Three-jaw air grippers pick steel blanks, 29 mm in diameter and 35 mm long, out of a tray. Each jaw needs a finger; 900 are needed a year.

Datum: the gripper's axis, and the jaw's front face with the jaws open.

- Each jaw moves 6 mm inward. A blank should be met at half stroke.
- Across the jaw runs a tongue, 2 mm high, from 20.5 to 25.5 mm off the axis. M3 threads, 7 mm deep, lie at 33 and 39.5 mm. The jaw ends at 43 mm and is 14 mm wide.
- Blanks stand upright at a pitch of 47 mm, all at one height, with 13 mm free above the nest plate. The open finger must go down between them without touching.
- Up to 120 N a jaw. Coolant and chips.

Half stroke on a 14.5 mm radius puts the open gripping face at 17.5 mm. It is flat, so three fingers centre a round blank on three lines.

The next blank's side is 47 - 14.5 = 32.5 mm from the axis. The upright's back lies at 28 mm and clears it by 4.5 mm; its corners, 28.6 mm out, clear it by 3.9 mm if the gripper is turned so that one faces it. The finger is 28 mm tall: gripping the top 11 mm of a blank leaves the tips 2 mm above the nest plate and the foot 10 mm above the neighbours.

It is one outline, 12 mm wide, contoured from 6061-T6 plate, drilled, tumbled and anodised. A groove fits the jaw's tongue, which takes the push and sets the position. The groove is deeper than the tongue, so its 2 mm corner radii stay clear.

120 N at the tip acts 27 mm above the middle of the tongue, which takes the push: 3.2 N m. The weakest section is the 5.4 mm left between the groove's corner radius and the radius at the upright's root: 12 x 5.4² / 6 = 58 mm³, so 56 MPa. 6061-T6 yields at about 240 MPa. Through the inner screw hole, 8.6 x 7² / 6 = 70 mm³, it is 46 MPa.

CAD program (CadQuery, mm):

```python
"""Finger."""

import cadquery as cq

CLEAR = {2.5: 2.9, 3: 3.4, 4: 4.5, 5: 5.5, 6: 6.6, 8: 9, 10: 11}
JAW_OUT = 43
FINGER_W, FINGER_FOOT, FINGER_R, FINGER_T, FINGER_L, FINGER_SCREWS = 12, 7, 17.5, 11.5, 28, (33, 39.5)  # they span 23 to 35, and meet a blank at half stroke
TONGUE = (20.5, 25.5)
TONGUE_H = 2

FINGER_ROOT_R = 2
FINGER_GROOVE, FINGER_ROOT = [(r, TONGUE_H + FINGER_ROOT_R + 0.2) for r in TONGUE], (FINGER_R + FINGER_T - 1, FINGER_FOOT)
FINGER_OUTLINE = [(FINGER_R, 0), (TONGUE[0], 0), *FINGER_GROOVE, (TONGUE[1], 0), (JAW_OUT + 1, 0), (JAW_OUT + 1, FINGER_FOOT), FINGER_ROOT, (FINGER_ROOT[0], FINGER_L), (FINGER_R, FINGER_L)]


def edge_at(x, z):
    """The edge along y whose middle is at x, z."""
    return cq.selectors.NearestToPointSelector((x, 0, z))


finger = cq.Workplane("XZ").polyline(FINGER_OUTLINE).close().extrude(FINGER_W / 2, both=True)
finger = finger.edges(edge_at(FINGER_ROOT[0], FINGER_L)).chamfer(2)
finger = finger.edges(edge_at(FINGER_R, FINGER_L)).chamfer(1)
for x, z in (*FINGER_GROOVE, FINGER_ROOT):
    finger = finger.edges(edge_at(x, z)).fillet(FINGER_ROOT_R)

screw_holes = (
    cq.Workplane("XY")
    .pushPoints([(r, 0) for r in FINGER_SCREWS])
    .circle(CLEAR[3] / 2)
    .extrude(FINGER_FOOT)
)

result = finger.cut(screw_holes)
```
